Under a cutting table, scrap slides down a hopper into a drawer that is pulled out sideways between two guides. Over the drawer's front end a gap remains, through which sparks and dross could fly out.

The part has to:
- close that gap and tie the two guides, whose inner faces are 232 mm apart;
- stay under the hopper's sloping wall, which is 190 mm above the floor at the drawer's front end and rises outward at 45°;
- let the drawer pass, whose rim is 130 mm above the floor, and hold back scrap that is heaped too high to pass the machine's cladding, whose lower edge is at 144.5 mm;
- bear 300 N of jammed scrap when someone pulls the drawer.

Guides and hopper are welded steel. Each machine has three, which makes 600 a year.

A plain upright plate does all of this: 232 mm wide, from 144.5 to 189.5 mm above the floor. Its top edge stays 0.5 mm under the hopper's wall. Its lower edge is level with the cladding's, so whatever passes the plate passes the cladding too. The drawer's rim has 14.5 mm of clearance.

Thickness follows from the jam. Taken as simply held at its ends, the plate sees 300 x 232 / 4 = 17.4 N m. At 6 mm that gives 64 MPa. At 3 mm it would be 258 MPa, over the yield of S235.

It is laser cut from S235 plate with no holes or folds, and welded between the guides.

The model, in CadQuery:

```python
"""Drawer lintel."""

import cadquery as cq

SKIN = 2
HEAVY = 6
RAIL_Z = 632
SEAT_T = 19.5
TUBE_TOP = RAIL_Z - SEAT_T
TOP_TUBE = (200, 150)
LOW_TUBE = (150, 100)
POST = 100
TOP_TUBE_X = 965
POST_H = 196
LOW_TOP = TUBE_TOP - TOP_TUBE[1] - POST_H
LOW_Z = LOW_TOP - LOW_TUBE[1]
CELL_PITCH = 1040
BAY_X = TOP_TUBE_X - TOP_TUBE[0] / 2
FOOT_T = 20
INSET_Z = LOW_Z - FOOT_T - SKIN
HOPPER_Z, HOPPER_DROP = 175, 380  # the walls slope at 45 degrees
OUTLET = (BAY_X - HOPPER_DROP, (CELL_PITCH - POST) / 2 - HOPPER_DROP)
DRAWER_L = 1000
DRAWER_Y = 112
RUNNER_Y = DRAWER_Y + 4

bottom = INSET_Z
top = HOPPER_Z + DRAWER_L / 2 - OUTLET[0] - 0.5

tie = cq.Workplane("XY", origin=(0, 0, bottom)).box(
    HEAVY, 2 * RUNNER_Y, top - bottom, centered=(False, True, False)
)

result = tie
```
